Carries one rear wheel of a 3.5 kg model car; one a year. Datum: on the wheel's axis, 14.5 inboard of the wheel's middle; x outward, y toward the car's middle, z up.

- Two bearings 5 x 11 x 4 on the axis, flanges 12.6 x 0.8; outer flange faces at x = 6 and 15.
- Axle's cup: turns inside, 12 diameter, x = -2.2 to 5.5; its shaft arrives from inboard.
- Lower arm: 3 mm pin along y at x = -6, z = -16; fork faces at y = ±7.7.
- Upper link: ball 7 wide, ring 8.4 diameter, centred at x = -6, y = 0, z = 19.3; its screw, 2.9 x 13, comes from -y.
- Rim: 45 inside diameter, from x = 4.7 outward.
- Knock: 100 N along y at the wheel's middle, at axle height.
- Dust, indoors.

The knock is the case that counts, since the upper link can't resist it: all of it goes down to the lower pin. Just above the pin's boss it bends the web with about 2.2 Nm. The web is 10 wide along y and about 7 thick there, so 2,200 / 117 mm³ = 19 MPa, of some 45 for PA12.

The shape joins three axes at different heights. For a single piece, sintering makes it in one go, and only the fits are cut afterwards.

- A barrel of 17 mm stands between the two bearing flanges. It is reamed to 10.97 to grip the bearings, and faced to leave 0.1 end play.
- Inboard the barrel widens to 13 inside and shields the axle's cup.
- The pin's boss is 15 long, to resist tilting, and reamed to 3.03.
- The upper link's ball bears on one side of a 6 mm lug, so the screw is put in from the open side.

The model, in CadQuery:

```python
"""Rear upright right."""

from math import acos, atan2, cos, hypot, pi, sin
import cadquery as cq

TYRE_D = 66
AXLE_Z = TYRE_D / 2
KINGPIN_X = 71  # the datum, from the car's middle plane
SWING_X, SWING_Z = 45, -7  # arm, upper link and half shaft all span this
PILOT_29 = 2.3
LEAD_IN = 0.3
NYLON_GRIP = 0.03
HUB_BEARING = (5, 11, 4, 12.6)  # MF115: bore, outside, width, flange
FLANGE_T, END_PLAY = 0.8, 0.1  # two flanges leave so much play to the wall or pocket between them
PIN_X = 20
PIN_Z = 24
PIN_D = 3
LINK_X, LINK_Z = PIN_X, 59.3
HUB_IN, HUB_OUT = 6, 15  # outer faces of the wheel bearings, from the datum
BARREL_IN, BARREL_OUT = HUB_IN + FLANGE_T + END_PLAY, HUB_OUT - FLANGE_T  # the faced seats of their flanges
HINGE_HOLE = PIN_D + 0.03  # reamed
CARRIER_HALF = 7.5
CARRIER_BOSS = 3.5
KNUCKLE_D = 17
KNUCKLE_ROOM = 13
OUTER_PIN = (PIN_X + SWING_X - KINGPIN_X, PIN_Z + SWING_Z - AXLE_Z)  # x and z from the datum
OUTER_LINK = (LINK_X + SWING_X - KINGPIN_X, LINK_Z + SWING_Z - AXLE_Z)
LUG_T = 6
BALL_W = 7
END_D = 8.4
X = (1, 0, 0)
Y = (0, 1, 0)


def lead_in(mouth, way, d):
    """Chamfers the mouth of a bore that runs along way."""
    return cq.Solid.makeCone(d / 2 + LEAD_IN, d / 2 - LEAD_IN, 2 * LEAD_IN, cq.Vector(*mouth), cq.Vector(*way))


def lever(a, ra, b, rb, y0, y1):
    """Two circles and their common tangents, in x and z, from y0 to y1."""
    way, spread = atan2(b[1] - a[1], b[0] - a[0]), acos((ra - rb) / hypot(b[0] - a[0], b[1] - a[1]))
    rim = lambda c, r, t: (c[0] + r * cos(way + t), c[1] + r * sin(way + t))
    return (
        cq.Workplane("XZ", origin=(0, y0, 0))
        .moveTo(*rim(a, ra, spread))
        .threePointArc(rim(a, ra, pi), rim(a, ra, -spread))
        .lineTo(*rim(b, rb, -spread))
        .threePointArc(rim(b, rb, 0), rim(b, rb, spread))
        .close()
        .extrude(y0 - y1)
    )


def carrier_pivots(body, root):
    """The boss for the outer hinge pin, and the lug for the upper link, which grows from root."""
    pin = cq.Workplane("XZ", origin=(OUTER_PIN[0], 0, OUTER_PIN[1]))
    link = cq.Workplane("XZ", origin=(OUTER_LINK[0], 0, OUTER_LINK[1]))
    return (
        body.union(pin.circle(CARRIER_BOSS).extrude(CARRIER_HALF, both=True))
        .union(lever(root, CARRIER_BOSS - 0.3, OUTER_LINK, CARRIER_BOSS - 0.6, BALL_W / 2, BALL_W / 2 + LUG_T))
        .cut(link.circle((END_D + 0.6) / 2).extrude(BALL_W / 2, both=True))
        .cut(pin.circle(HINGE_HOLE / 2).extrude(40, both=True))
        .cut(lead_in((OUTER_PIN[0], -CARRIER_HALF, OUTER_PIN[1]), Y, PIN_D))
        .cut(link.circle(PILOT_29 / 2).extrude(40, both=True))
    )


def bearing_barrel(body, start):
    """Holds the two wheel bearings between their flanges, and covers the stub axle's cup."""
    barrel = cq.Workplane("YZ", origin=(start, 0, 0)).circle(KNUCKLE_D / 2).extrude(BARREL_OUT - start)
    room = cq.Workplane("YZ", origin=(BARREL_IN, 0, 0)).circle(KNUCKLE_ROOM / 2).extrude(-20)
    bore = cq.Workplane("YZ").circle((HUB_BEARING[1] - NYLON_GRIP) / 2).extrude(40, both=True)
    return (
        body.union(barrel)
        .cut(room)
        .cut(bore)
        .cut(lead_in((BARREL_IN, 0, 0), X, HUB_BEARING[1]))
        .cut(lead_in((BARREL_OUT, 0, 0), (-1, 0, 0), HUB_BEARING[1]))
    )


def make_rear_upright_right():
    root = (OUTER_LINK[0] + 1, 12)
    upright = lever(OUTER_PIN, CARRIER_BOSS - 0.2, (2, -5), 5, -5, 5)
    upright = upright.union(lever(root, 3, (3, 5), 4, -3, BALL_W / 2 + LUG_T))
    upright = carrier_pivots(upright, root)
    return bearing_barrel(upright, -4)


result = make_rear_upright_right()
```
